The spring balancer of a palletizing robot pulls on a 50 mm ground rod. We need the piece that guides that rod in the balancer's head.

Take the head's outer face as datum and measure inward. The head has a 74 mm H7 bore, 78 mm long, open at both ends, with a flat face round its inner end. Use two bronze bushes of 50 × 60 × 30 and, at the outside, a wiper of 50 × 60 × 7. The piston on the rod comes as near as 330 mm, and the innermost spring leaves 146 mm of free diameter. The springs push with up to 39 kN, and we allow for that force standing 5 mm off the rod's axis. The rod travels about 300 mm, several times a minute. Make 300 a year.

An off-centre spring force tries to tilt the rod: 39 kN × 5 mm = 195 N m. The further apart the bushes, the less each one carries. In the head's bore alone their centres could be some 40 mm apart, at nearly 5 kN each. So the sleeve reaches well into the springs. It is 286 mm long, which sets the bushes 248 mm apart at 790 N each, or 0.5 MPa on the bronze. The piston still stops 44 mm short of it.

I turn it from S355 hollow bar. The outer 78 mm is ground 0.07 mm over 74 for a press fit. Inside the head it steps up to 80 mm, and that shoulder stops on the head's inner face.

Each end has a 60 mm seat: 30 mm deep inside, and 38 mm outside for wiper, a 1 mm gap and bush. Between them the bore is 54 mm, so the rod never touches steel. The wall is 7 mm at its thinnest.

The part in build123d (millimetres):

```python
"""Guide sleeve, on the z axis. The head's outer face is at z = -456, and z runs inward from there."""

from build123d import *

TUBE_PRESS = 0.07
LEAD = 1
PITCH = {3: 0.5, 4: 0.7, 5: 0.8, 6: 1, 8: 1.25, 10: 1.5, 12: 1.75, 16: 2, 18: 1, 20: 2.5, 25: 1.5, 32: 1.5, 36: 2, 40: 1.5}  # M18, and all from M25, are fine
GUIDE_FROM, GUIDE_TO, ROD_BUSH, ROD_WIPER = -456, -378, (50, 60, 30), (50, 60, 7)
SLEEVE_SEAT, SLEEVE_D, SLEEVE_BORE, SLEEVE_TO = 74, 80, 54, -170
FRONT_BUSH = GUIDE_FROM + ROD_WIPER[2] + 1
GUIDE_SLEEVE = [(ROD_BUSH[1] / 2, GUIDE_FROM, 0.5), ((SLEEVE_SEAT + TUBE_PRESS) / 2, GUIDE_FROM, LEAD), ((SLEEVE_SEAT + TUBE_PRESS) / 2, GUIDE_TO, 0), (SLEEVE_D / 2, GUIDE_TO, 0.5), (SLEEVE_D / 2, SLEEVE_TO, LEAD),
                (ROD_BUSH[1] / 2, SLEEVE_TO, 0.5), (ROD_BUSH[1] / 2, SLEEVE_TO - ROD_BUSH[2], 0), (SLEEVE_BORE / 2, SLEEVE_TO - ROD_BUSH[2], 0),
                (SLEEVE_BORE / 2, FRONT_BUSH + ROD_BUSH[2], 0), (ROD_BUSH[1] / 2, FRONT_BUSH + ROD_BUSH[2], 0)]


def chamfered(profile):
    """The points of a turned profile, with its chamfers."""
    points = []
    for k, (radius, height, size) in enumerate(profile):
        corner = Vector(radius, height)
        ways = [(Vector(*other[:2]) - corner).normalized() for other in (profile[k - 1], profile[(k + 1) % len(profile)])]
        points += [corner + way * size for way in ways] if size else [corner]
    return [(point.X, point.Y) for point in points]


def section(profile):
    """The sketch of a turned profile, to be revolved about z."""
    with BuildSketch(Plane.XZ) as sketch:
        Polygon(*chamfered(profile), align=None)
    return sketch.sketch


def turned(*points, arc=360):
    with BuildPart() as body:
        revolve(section([(*point, 0) for point in points]), Axis.Z, arc)
    return body.part


def hole_cutters(patterns):
    """Drilled holes with their points; threads at the major diameter."""
    cutters = []
    for holes in patterns:
        radius = holes.d / 2
        drill = radius - (holes.pitch or PITCH[holes.d]) / 2 if holes.thread else radius
        points = [(0, -holes.depth - 0.6 * drill), (drill, -holes.depth)]
        points += [(drill, -holes.thread), (radius, -holes.thread)] if holes.thread else []
        points += [(radius, radius - holes.sink / 2), (holes.sink / 2 + 1, 1)] if holes.sink else [(radius, 1)]
        cutter = turned(*points, (0, 1))
        cutters += [place * cutter for place in holes.places]
    return cutters


profile = GUIDE_SLEEVE
holes = ()

with BuildPart() as piece:
    revolve(section(profile), Axis.Z)
    if holes:
        add(hole_cutters(holes), mode=Mode.SUBTRACT)

result = piece.part
```
